Seven lines rise through a fixed steel tube of 70 mm bore in the middle of a robot's turning axis. Above the tube they turn with the robot, 175° each way. Design the piece that grips them at the tube's lower end, so that the twist spreads over the length above and doesn't reach the connectors.

Line diameters and centres from the tube's axis, in mm:
- trunk 22 at (0, -17)
- air hoses 12 at (-25, 4) and (-23, -11)
- power cables 12 at (-14, 19) and (20, 10)
- encoder cables 7 at (-1, 26) and (10, 24)

The lines already carry their plugs when they are laid in, so they can't be threaded endwise. Some grease may reach the place. It must come out again by hand for service. We need 300 a year.

The lines can't be threaded, so each needs a way in from the side. I use a disc of NBR, which stands grease, 12 mm thick and laser-cut from sheet. Seven holes have exactly the diameters of their lines, and a 0.6 mm slit runs from each hole out to the rim. A line is pushed in sideways through its slit.

The tube does the clamping. The disc is 71.6 mm across for a bore of 70, so its rim must shorten by π × 1.6 = 5.0 mm. Closing the seven slits takes up 7 × 0.6 = 4.2 mm; the rest squeezes the rubber onto the lines. No clamp or screw is needed, and the disc pulls out by hand.

The thinnest web, between the two air hoses, is 15.1 - 12 = 3.1 mm. Laser cutting needs no die, which suits 300 a year.

The part in build123d (millimetres):

```python
"""Base bung."""

import math
from typing import NamedTuple
from build123d import *

X, Y, Z = Vector(1, 0, 0), Vector(0, 1, 0), Vector(0, 0, 1)
AXES = {"X": X, "Y": Y, "Z": Z}
UP = (Align.CENTER, Align.CENTER, Align.MIN)
CUT = Mode.SUBTRACT
DRILL_POINT = 140
STOCK = 3  # machining stock on castings
LIGHT_GRIP = 0.01
LEAD_IN, LEAD_ANGLE = 1.5, 20  # the cone at the mouth of a bore that an O-ring enters, ISO 3601-2


class Holes(NamedTuple):
    """Like holes, entered from the side that way points to. A counterbore (diameter, height) stands on each point."""
    way: Vector
    points: list
    d: float
    depth: float
    kind: str = "drill"
    through: bool = False
    sink: tuple = ()
    pitch: float = 0


class Seat(NamedTuple):
    """A round machined face at `at`, cleared to diameter d for high above it. Within inner there is no metal to cut.

    A bore that an O-ring enters has a lead-in; mouth is the coordinate, on the bore's axis, of the face where it starts.
    """
    way: Vector
    at: tuple
    d: float
    high: float
    inner: float = 0
    cored: bool = True
    fit: bool = False
    mouth: float | None = None

    @property
    def deep(self):
        return self.mouth * sum(self.way) - Vector(self.at).dot(self.way)


class Flat(NamedTuple):
    """An oblong machined face about `at`, cleared for high above it."""
    way: Vector
    at: tuple
    size: tuple
    high: float = 2 * STOCK
    corner: float = 10
    cored: bool = False


class Turned(NamedTuple):
    """A turned body along z. Each step is (diameter, from, to), or (diameter, from, to, diameter at to) on a cone."""
    outside: list
    inside: list = []


def frame(at, way, toward=None):
    return Plane(at, x_dir=toward or (Y if abs(way.X) > 0.9 else X - way * way.X), z_dir=way)


TRUNK = 22
HOSE = 12
LINES_1 = {"trunk": (TRUNK, 0, -17), "air 1": (HOSE, -25, 4), "air 2": (HOSE, -23, -11), "power 1": (12, -14, 19), "encoder 1": (7, -1, 26), "power 2": (12, 20, 10), "encoder 2": (7, 10, 24)}
BUNG, BUNG_SLIT, BUNG_OVER = 12, 0.6, 1.6  # thickness, slits, oversize on the diameter
TUBE_1 = Turned([(120, -8, 0), (80 + LIGHT_GRIP, 0, 230)], [(70, -8, 230)])  # guard tube


def outline(points):
    """A polygon; a third number rounds that corner."""
    with BuildSketch() as sketch:
        corners = [tuple(p[:2]) for p in points]
        turning = sum(a[0] * b[1] - a[1] * b[0] for a, b in zip(corners, corners[1:] + corners[:1]))
        Polygon(*(corners if turning > 0 else corners[::-1]), align=None)
        for p in points:
            if len(p) > 2:
                fillet(sketch.vertices().sort_by_distance((p[0], p[1], 0))[0], p[2])
    return sketch.sketch


def oblong(at, width, height, corner=0):
    with BuildSketch() as sketch:
        with Locations(tuple(at)):
            RectangleRounded(width, height, corner) if corner else Rectangle(width, height)
    return sketch.sketch


def disc(at, d):
    with BuildSketch() as sketch:
        with Locations(tuple(at)):
            Circle(d / 2)
    return sketch.sketch


def across(axis, at):
    return {"X": Plane.YZ.offset(at), "Y": Plane.XZ.offset(-at), "Z": Plane.XY.offset(at)}[axis]


def slab(sketch, axis, start, end, mode=Mode.ADD):
    """Extrudes a sketch along an axis; it is drawn in (y, z), (x, z) or (x, y)."""
    extrude(across(axis, min(start, end)) * sketch, amount=abs(end - start), dir=AXES[axis], mode=mode)


def boss(at, way, d, length, mode=Mode.ADD):
    with Locations(*[frame(p, way) for p in (at if isinstance(at, list) else [at])]):
        Cylinder(d / 2, length, align=UP, mode=mode)


def spun(section, mode=Mode.ADD, plane=Plane.XY):
    """Revolves a section of (radius, z) points about the plane's normal."""
    revolve(plane * (Plane.XZ * outline(section)), Axis(plane.origin, plane.z_dir), mode=mode)


def drilled_depth(holes):
    """How deep the drill's full diameter goes."""
    return holes.depth + (1 if holes.through else {"tap": 3 * holes.pitch, "ream": 2, "drill": 0}[holes.kind])


def drill_size(holes):
    return {"tap": round(round((holes.d - holes.pitch) * 20) / 20, 2), "ream": holes.d - 0.3, "drill": holes.d}[holes.kind]


def cutter(feature, stock=0):
    """The metal that a machined feature takes away, less the stock that the casting keeps on it."""
    with BuildPart() as metal:
        if isinstance(feature, Seat):
            boss((0, 0, stock), Z, feature.d - 2 * stock, feature.high)
            if feature.fit == "boss":
                boss((0, 0, -1), Z, feature.inner, feature.high + 2, CUT)
            if feature.mouth is not None and not stock:
                r, foot, top = feature.d / 2, feature.deep - LEAD_IN, feature.deep + 1
                spun([(0, foot), (r, foot), (r + (top - foot) * math.tan(math.radians(LEAD_ANGLE)), top), (0, top)])
        elif isinstance(feature, Flat):
            slab(oblong((0, 0), feature.size[0] - 2 * stock, feature.size[1] - 2 * stock, feature.corner), "Z", stock, stock + feature.high)
        else:
            r, core, deep = feature.d / 2, drill_size(feature) / 2, drilled_depth(feature)
            mouth = [(0, feature.sink[1]), (feature.sink[0] / 2, feature.sink[1]), (feature.sink[0] / 2, 0), (r, 0)] if feature.sink else [(0, 1), (r, 1)]
            if feature.through:
                spun([*mouth, (r, -deep), (0, -deep)])
            else:
                step = [(r, -feature.depth), (core, -feature.depth)] if core < r else []
                spun([*mouth, *step, (core, -deep), (0, -deep - core / math.tan(math.radians(DRILL_POINT / 2)))])
    return [frame(p, feature.way).location * metal.part for p in (feature.points if isinstance(feature, Holes) else [feature.at])]


def machine(*features):
    for feature in features:
        if not isinstance(feature, Holes):
            add(cutter(feature), mode=CUT)
    holes = [metal for feature in features if isinstance(feature, Holes) for metal in cutter(feature)]
    if holes:
        add(holes, mode=CUT)


def pierced(sketch, *holes):
    """A flat with round holes; each entry is (diameter, points)."""
    with BuildSketch() as flat:
        add(sketch)
        for d, points in holes:
            with Locations(*[tuple(p)[:2] for p in points]):
                Circle(d / 2, mode=CUT)
    return flat.sketch


def plate(sketch, thick, *holes):
    with BuildPart() as piece:
        slab(sketch, "Z", 0, thick)
        machine(*holes)
    return piece.part


def bung_flat(bore, lines):
    """Each line is pushed in sideways through its slit; the bore closes the slits again."""
    with BuildSketch() as flat:
        add(pierced(disc((0, 0), bore + BUNG_OVER), *[(d, [at]) for d, *at in lines.values()]))
        for _, u, v in lines.values():
            add(Pos(u, v) * Rot(0, 0, math.degrees(math.atan2(v, u))) * oblong((bore / 4, 0), bore / 2, BUNG_SLIT), mode=CUT)
    return flat.sketch


result = plate(bung_flat(TUBE_1.inside[0][0], LINES_1), BUNG)
```
